- A fan on a slide-out plate draws air up through slots in the cabinet floor. This part keeps it from drawing warm air out of the space between plate and floor.
- Datum: top of the steel floor, z = 0, on the fan's axis. The slots lie within a circle about 78 mm across.
- The plate's underside is at z = 8, with a 77 mm hole for the fan. The plate slides in horizontally over the part and must not touch it. The M4 x 8 screw of a cable-tie base stands 1.5 mm out of the plate's underside, at z = 6.5, and its path crosses the part 17 mm from the axis.
- Four nuts 7.9 mm across stand on the floor, 50.6 mm from the axis.
- No load beyond the air's. Indoors; the floor is painted after everything on it is in place.
- 60 a year.

Air takes the easy way. With nothing in the 8 mm gap, a ring 80 mm across would be open over π x 80 x 8 ≈ 2,000 mm², and the fan would mostly stir the cabinet's own air.

A plain ring 7 mm high would close all but 1 mm of that, about 250 mm², and the plate's underside would still slide over it. The screw tip under the plate would not: at z = 6.5 it would strike the ring 0.5 mm below its top. So the ring is 5.5 mm high, and the tip passes 1 mm above it. That leaves 2.5 mm open, about 630 mm², and closes a little over two thirds of the gap. An M4 x 6 screw, which ends 0.5 mm inside the plate, would let the ring stand 7 mm high, but the first M4 x 8 put in its place would strike it. A soft seal would close it fully but would rub each time the plate moves.

I saw the ring from 80 x 2 steel tube in S235, so it can be welded to the floor and painted with it. The 76 mm bore fits the slots and the fan's hole to within a millimetre or so, and the outside stays more than 6 mm clear of the nuts.

The part in FreeCAD (millimetres):

```python
"""Fan collar."""

import FreeCAD as App
import Part
from FreeCAD import Vector

FAN_COLLAR = (80, 2, 5.5)  # across, wall, high: the screw tip under the plate passes 1 above it


def sleeve(bore, across, limits):
    low, high = limits
    base = Vector(0, 0, low)
    outer = Part.makeCylinder(across / 2, high - low, base)
    return outer.cut(Part.makeCylinder(bore / 2, high - low, base))


across, wall, high = FAN_COLLAR

result = sleeve(across - 2 * wall, across, (0, high))
Part.show(result)
```
